- Shuts the mouth of a lined stator slot, so that no wire can reach the rotor or the tooth tips.
- Positions are radii from the motor axis, on the slot's centre line.
- Slot mouth: 1.8 mm wide, opening into the slot at radius 22.
- Slot liner: stands along both flanks from radius 22 outward. The space between its legs is 2.63 mm at radius 22 and 3.42 mm at radius 25. It is 66 mm long.
- Behind it: 43 wires of 0.63 mm, which push towards the mouth.
- Path from wire to iron round the edges: at least 2.5 mm, at about 380 V peak.
- It goes in endwise; up to 155 °C; varnished afterwards.
- Yearly need: 36,000.

A flat strip would close the mouth but leave only its own thickness between wire and iron at the edges. This wedge is a channel instead. Its legs run 3 mm down inside the liner, from radius 22 to 25, so the path from wire to iron is 3 mm.

PET laminate comes as preformed channel, which is cut to 66 mm, the liner's length. The wall is 0.5 mm, stiff enough to push in endwise. Just behind its rounded corners the channel is 2.76 mm wide, against 1.8 mm for the mouth, so it cannot fall through. The legs follow the flanks with 0.02 mm of play. The outer corners are rounded to 0.75 mm.

CAD program (CadQuery, mm):

```python
"""Slot wedge. A channel that shuts the slot's mouth. From the wires to the iron it is a lap's length round its legs."""

import math
import cadquery as cq

LAMINATIONS = 120
LAMINATION_T = 0.5
STACK_L = LAMINATIONS * LAMINATION_T
SLOTS = 24
SLOT_PITCH = 360 / SLOTS
TOOTH_W = 2.6
SLOT_TOP = 22
SLOT_BOTTOM = 32.5
LINER_T, LINER_CUFF, SLOT_PLAY = 0.25, 3, 0.02
WEDGE_T, WEDGE_CORNER_R, WEDGE_LAP = 0.5, 0.75, 3  # a channel whose legs lie this far inside the liner's
SLOT_SIN, SLOT_COS = math.sin(math.radians(SLOT_PITCH / 2)), math.cos(math.radians(SLOT_PITCH / 2))
SLOT_CENTRE = (SLOT_BOTTOM + TOOTH_W / 2) / (1 + SLOT_SIN)  # of the round bottom
SLOT_R = SLOT_BOTTOM - SLOT_CENTRE
LINER_R = SLOT_R - SLOT_PLAY  # outside of the liner
WEDGE_R = LINER_R - LINER_T - SLOT_PLAY  # inside of the liner, where the wedge and the wires lie
WEDGE_TIP = SLOT_TOP + WEDGE_LAP
LINER_L = STACK_L + 2 * LINER_CUFF


def pear(top, centre, radius):
    """A slot's shape along X: flanks parallel to the teeth, from a flat top to a round bottom."""
    touch = (centre - radius * SLOT_SIN, radius * SLOT_COS)
    half = touch[1] - (touch[0] - top) * SLOT_SIN / SLOT_COS
    return (
        cq.Workplane("XY")
        .moveTo(*touch)
        .lineTo(top, half)
        .lineTo(top, -half)
        .lineTo(touch[0], -touch[1])
        .threePointArc((centre + radius, 0), touch)
        .close()
    )


outside, inside = (
    pear(SLOT_TOP + inset, SLOT_CENTRE, WEDGE_R - inset)
    .extrude(-LINER_L)
    .faces("<X")
    .edges("|Z")
    .fillet(WEDGE_CORNER_R - inset)
    for inset in (0, WEDGE_T)
)
beyond_tip = (
    cq.Workplane("YZ", origin=(WEDGE_TIP, 0, 0))
    .rect(2 * SLOT_BOTTOM, 3 * LINER_L)
    .extrude(SLOT_BOTTOM)
)
wedge = outside.cut(inside).cut(beyond_tip)

result = wedge
```
